A spring balancer helps a robot's shoulder lift its arm. Its piston squeezes the springs, and a rod pulls the piston toward an ear on the arm. We need the rod.

Measure from the piston's front face. Behind it the piston has a 37 mm bore, 48 long, and then a recess for an M36 × 2 lock nut 36 high. The ear's face lies 580 mm in front, with an M36 × 2 thread 45 deep. Between them the rod slides in a greased bronze bush of 60 mm bore, 123 long, and through a wiper for a 60 mm rod.

The pull is 34 kN with the arm upright and 74 kN at full reach, and it swings between the two in every working cycle, two shifts a day. The stroke is 233 mm. Dust settles on the part outside. 600 a year.

The rod is always in tension, so it cannot buckle, and fatigue at the threads decides. It is 42CrMo4 bright bar, turned at both ends. The body is ground and hard-chromed for the bush and the wiper.

The body is 59.94 mm across and 580 long, and its two ends are the shoulders on which piston and ear seat. The rear end is 87 long: 48 through the piston, 36 for the nut and 3 to spare. The front end is 42 long and stops short of the ear's 45 mm hole, so its tip never touches bottom.

Behind the front thread a groove 6.6 wide leaves 33 mm, the smallest section. There 74 kN makes 87 MPa, and a full stroke swings it by 23 MPa either way. The groove's corners, rounded to 2.4 mm, ease the stress where thread and shoulder meet. If it started only 0.3 mm in front of the shoulder, it would leave a ring of the full 36 mm there, which the ear's thread cannot pass, and the ear would stop about 1 mm short. So the groove bites 1.5 mm into the shoulder. Level with the shoulder's face the rod is then 33.4 mm across, and the ear's thread, 33.8 mm inside, passes without a countersink. The ear seats on the ring that is left, from 43 to 56 mm across. Chamfers of 2 mm lead both ends in.

CAD program (FreeCAD, mm):

```python
"""Piston rod."""

import math

import FreeCAD as App
import Part
from FreeCAD import Vector

PLAY = 0.03  # on the radius of a pilot or a running shaft
LEAD = 2  # lead-in chamfer
Z = Vector(0, 0, 1)


def turned(wire):
    """A solid of revolution from a closed profile in the XZ plane."""
    return Part.Face(wire).revolve(Vector(0, 0, 0), Z, 360)


def rounded(r_in, r_out, z_low, z_high, radius):
    """A rectangular profile in the XZ plane with rounded corners."""
    arcs = []
    for r, z, start in [
        (r_out - radius, z_low + radius, -90),
        (r_out - radius, z_high - radius, 0),
        (r_in + radius, z_high - radius, 90),
        (r_in + radius, z_low + radius, 180),
    ]:
        angles = [math.radians(start + turn) for turn in (0, 45, 90)]
        arcs.append([Vector(r + radius * math.cos(a), 0, z + radius * math.sin(a)) for a in angles])
    edges = []
    for here, after in zip(arcs, arcs[1:] + arcs[:1]):
        edges.append(Part.Arc(*here).toShape())
        edges.append(Part.LineSegment(here[-1], after[0]).toShape())
    return Part.Wire(edges)


ROD_R = 30
PISTON_HIGH = 60
ROD_BODY = 580
ROD_NOSE = 42
ROD_THREAD = 36
ROD_TAIL = PISTON_HIGH + 27
PISTON_ROD = [
    (0, -ROD_TAIL),
    (ROD_THREAD / 2 - LEAD, -ROD_TAIL),
    (ROD_THREAD / 2, -ROD_TAIL + LEAD),
    (ROD_THREAD / 2, 0),
    (ROD_R - PLAY - LEAD, 0),
    (ROD_R - PLAY, LEAD),
    (ROD_R - PLAY, ROD_BODY - LEAD),
    (ROD_R - PLAY - LEAD, ROD_BODY),
    (ROD_THREAD / 2, ROD_BODY),
    (ROD_THREAD / 2, ROD_BODY + ROD_NOSE - LEAD),
    (ROD_THREAD / 2 - LEAD, ROD_BODY + ROD_NOSE),
    (0, ROD_BODY + ROD_NOSE),
    (0, -ROD_TAIL),
]
# The groove behind the ear's thread bites into the shoulder, so that its rounded corner stays clear of the ear's thread
ROD_RELIEF = rounded(16.5, 21.5, ROD_BODY - 1.5, ROD_BODY + 5.3, 2.4)

piston_rod = turned(Part.makePolygon([Vector(r, 0, z) for r, z in PISTON_ROD]))
piston_rod = piston_rod.cut(turned(ROD_RELIEF))

result = piston_rod
Part.show(result)
```
